Under a drone's nose, one bracket hangs a camera ball and its roll motor, 0.5 kg, from the pan motor above. The ball's centre is the datum; the upright pan axis and the level roll axis cross there. The pan motor's face is 58 mm up, with four M2.5 threads on a 12 mm circle. The roll motor's face is 68 mm behind, with four M2.5 threads on a 28 mm circle. Both have 6 mm hollow shafts for flat leads, which must cross the bracket 44 mm behind the pan axis. The ball sweeps a sphere of 52 mm radius. Two 7 mm posts, 24.5 mm from the roll axis and 103.35° either side of upright, turn with the ball and must strike the bracket's edges after 42° of roll. The maker needs 150 a year.

An L-shaped strip joins the two motor faces directly. I cut it from 5052 sheet, which bends without cracking, and fold it once with a 12 mm inside radius.

The stops give the width. After 42° a post stands 61.35° from upright, so its centre is 24.5 x sin 61.35° = 21.5 mm to the side. Less its 3.5 mm radius, the edge must lie at 18 mm, and the strip is 36 mm wide. Its ends are rounded about the motor axes.

Stiffness gives the thickness. Under 0.5 kg, a 3 mm strip lets the ball sag by about 0.3 mm; 2 mm would let it sag 3.4 times as far and shake more. Stress stays below 10 MPa. The upper leg's underside is 55 mm up, 3 mm above the ball's sweep, which leaves room for low screw heads. Three 6 mm holes pass the leads, one on each axis and one at 44 mm.

The model, in build123d:

```python
"""Pan arm."""

import math
from build123d import *

X, Y, Z = Vector(1, 0, 0), Vector(0, 1, 0), Vector(0, 0, 1)
CLEAR = {2.2: 2.5, 2.5: 2.9, 3: 3.4, 4: 4.5, 5: 5.5, 6: 6.6, 10: 11}
SERVO_H = 12
SERVO_BORE = 6
STATOR_SCREW_R = 14
ROTOR_SCREW_R = 6
YOKE_R = 53
YOKE_T = 3
ROLL_X = -YOKE_R - YOKE_T - SERVO_H
ARM_Z, ARM_T, ARM_W, ARM_BEND, ARM_FLEX_X = 55, 3, 36, 12, -44


def circle_of(radius, count, start=0):
    return [(radius * math.cos(math.radians(start + 360 * k / count)), radius * math.sin(math.radians(start + 360 * k / count))) for k in range(count)]


def pierce(points, d):
    """Cuts round holes in the sketch that is being built."""
    add([Pos(*point) * Face(Wire.make_circle(d / 2)) for point in points], mode=Mode.SUBTRACT)


STATOR_SCREWS = circle_of(STATOR_SCREW_R, 4, 45)
ROTOR_SCREWS = circle_of(ROTOR_SCREW_R, 4, 45)


def pan_arm_leg(length, screws, flex):
    """A flat end of the pan arm, from the motor's axis along x to the bend."""
    with BuildSketch() as leg:
        Circle(ARM_W / 2)
        Rectangle(length, ARM_W, align=(Align.MIN, Align.CENTER))
        pierce(screws, CLEAR[2.5])
        pierce([(0, 0)] + flex, SERVO_BORE)
    return leg.sketch


ARM_LEGS = (-ROLL_X - ARM_BEND, ROTOR_SCREWS, [(-ARM_FLEX_X, 0)]), (ARM_Z - ARM_BEND, STATOR_SCREWS, [])

top, back = (pan_arm_leg(*leg) for leg in ARM_LEGS)
with BuildPart() as arm:
    extrude(Plane(origin=(0, 0, ARM_Z), x_dir=-X, z_dir=Z) * top, ARM_T, dir=Z)
    with BuildSketch(Plane.YZ.offset(ROLL_X + ARM_BEND)):
        with Locations((0, ARM_Z + ARM_T / 2)):
            Rectangle(ARM_W, ARM_T)
    revolve(axis=Axis((ROLL_X + ARM_BEND, 0, ARM_Z - ARM_BEND), -Y), revolution_arc=90)
    extrude(Plane(origin=(ROLL_X, 0, 0), x_dir=Z, z_dir=-X) * back, ARM_T, dir=-X)

result = arm.part
```
